A rack drive stands on a 19 mm steel deck, 720 mm long, that juts 258 mm from an upright plate and is welded to it. Two braces, one on each side of the drive, must keep the deck from tilting when the drive pulls. Take the inner corner of deck top and upright as datum. The drive's axis is 159 mm out, its flange is 190 mm across, and it is lifted out upward. Along the corner, a brace has the room from 95 to 140 mm before the axis or from 95 to 130 mm behind it; cables pass 320 mm above the deck. The pinion pulls with 3,400 N, 85 mm below the deck's top, which loads each brace with about 1.3 kN up or down. Output is 80 braces a year.

The braces go above the deck, since the room given there is free and the pinion works below. Each is a plate of 12.7 mm S235, laser-cut and welded to both faces, and thin enough for the 35 mm gap behind the drive's flange.

It runs 245 mm out, past the drive's axis, and stops 13 mm short of the deck's edge to leave a seat for the weld. It rises 200 mm, well under the cables. At the root, where the inner corner is cut off, it is 185 mm deep. Its second moment there is 12.7 x 185³ / 12 = 6.7e6 mm⁴; the deck alone, over its whole 720 mm, has 0.4e6. So the braces and not the deck set the stiffness. Stress is only 1,300 x 159 / 72,400 = 2.9 MPa.

The sloping edge ends in 20 mm flats at both tips, because a feather edge would burn away under the weld.

The inner corner loses 15 x 15 mm at 45 degrees, because the weld between deck and upright runs through it. On a bead with 6 mm legs, a square corner would hold the brace 3 mm off both faces.

CAD program (CadQuery, mm):

```python
"""Deck gusset, drawn lying flat. Its origin is the inner corner of deck top and upright: x runs out along the deck, y up the upright, and z, the thickness, along the corner."""

import cadquery as cq

PLATE_13 = 12.7
GUSSET = (245, 200, 20)
CORNER_CUT = 15  # clears the weld between deck and upright


def gusset_outline(length, height, toe):
    return [(0, 0), (length, 0), (length, toe), (toe, height), (0, height)]


result = (
    cq.Workplane("XY")
    .polyline(gusset_outline(*GUSSET))
    .close()
    .extrude(PLATE_13)
    .edges(cq.selectors.NearestToPointSelector((0, 0, PLATE_13 / 2)))
    .chamfer(CORNER_CUT)
)
```
